The first gear in a micro servo sits on the motor's knurled 0.8 mm shaft, which stands 1.5 mm out of the motor's 4 mm front boss, and must never slip at 1.18 mN m of stall torque or in reversals from 29,500 rpm. It drives a hardened steel wheel 5.5 mm away: 45 teeth, module 0.2, 20° pressure angle, profile shift −0.6, tip diameter 9.2 mm, with its 0.6 mm face lying 0.44 to 1.04 mm beyond the boss and free to float about 0.1 mm. We need 200,000 a year, lightly greased.

At 5.5 mm centres and module 0.2 the two gears share 55 teeth, which leaves 10 for this one. So few teeth would be undercut, so I shift the profile out by +0.6, which matches the wheel's −0.6. The tip is 2.58 mm.

The tooth load is small, 1.18 mN m / 1.0 mm = 1.2 N, and the grip on the shaft matters more. The bore is 0.75 mm for a 0.8 mm shaft. That leaves 0.47 mm of steel under the tooth roots to hold the press fit.

Metal injection moulding forms the teeth at this volume. The bore is cored small and drilled to size. I leave the 42CrMo4 soft, so the shaft's knurl can bite.

The pinion is 1.3 mm wide and centred on the 0.6 mm wheel. It overhangs by 0.35 mm on each side, so the wheel can float and still mesh over its whole face.

CAD program (build123d, mm):

```python
"""Motor pinion. z = 0 is its end toward the motor, 0.09 mm beyond the boss."""

import math
from build123d import *

PRESSURE_ANGLE = 20
FINE = dict(module=0.2, dedendum=1.35, backlash=0.02)  # backlash is each gear's share
MOTOR_PINION = dict(FINE, teeth=10, shift=0.6, tip=2.58, width=1.3)
MOTOR_PINION_BORE = 0.75


def root_diameter(gear):
    return gear["module"] * (gear["teeth"] + 2 * (gear["shift"] - gear["dedendum"]))


def tooth_gaps(gear):
    """All the gaps of an involute gear, one of them on -x. Their bottoms are rounded."""
    teeth, module, angle = gear["teeth"], gear["module"], math.radians(PRESSURE_ANGLE)
    root, base, outer = root_diameter(gear) / 2, module * teeth / 2 * math.cos(angle), gear["tip"] / 2 + 0.01
    half_tooth = (math.pi / 2 + 2 * gear["shift"] * math.tan(angle) - gear["backlash"] / module) / teeth

    def flank(radius, side):
        roll = math.acos(min(base / radius, 1))
        turn = math.pi / teeth - half_tooth - (math.tan(angle) - angle) + (math.tan(roll) - roll)
        return radius * math.cos(turn), side * radius * math.sin(turn)

    foot = root + 0.15 * module
    start = max(foot, base)
    with BuildSketch(mode=Mode.PRIVATE) as gap:
        with BuildLine():
            for side in (-1, 1):
                Spline([flank(start + (outer - start) * (k / 4) ** 1.5, side) for k in range(5)])
                if foot < base:
                    Line(flank(foot, side), flank(base, side))
            ThreePointArc(flank(foot, -1), (root, 0), flank(foot, 1))
            ThreePointArc(flank(outer, -1), (outer, 0), flank(outer, 1))
        make_face()
    with BuildSketch(mode=Mode.PRIVATE) as gaps:
        with PolarLocations(0, teeth, start_angle=180):
            add(gap.sketch)
    return gaps.sketch


def gear_outline(gear):
    with BuildSketch(mode=Mode.PRIVATE) as outline:
        Circle(gear["tip"] / 2)
        add(tooth_gaps(gear), mode=Mode.SUBTRACT)
    return outline.sketch


with BuildPart() as pinion:
    extrude(gear_outline(MOTOR_PINION), amount=MOTOR_PINION["width"])
    Hole(MOTOR_PINION_BORE / 2)

result = pinion.part
```
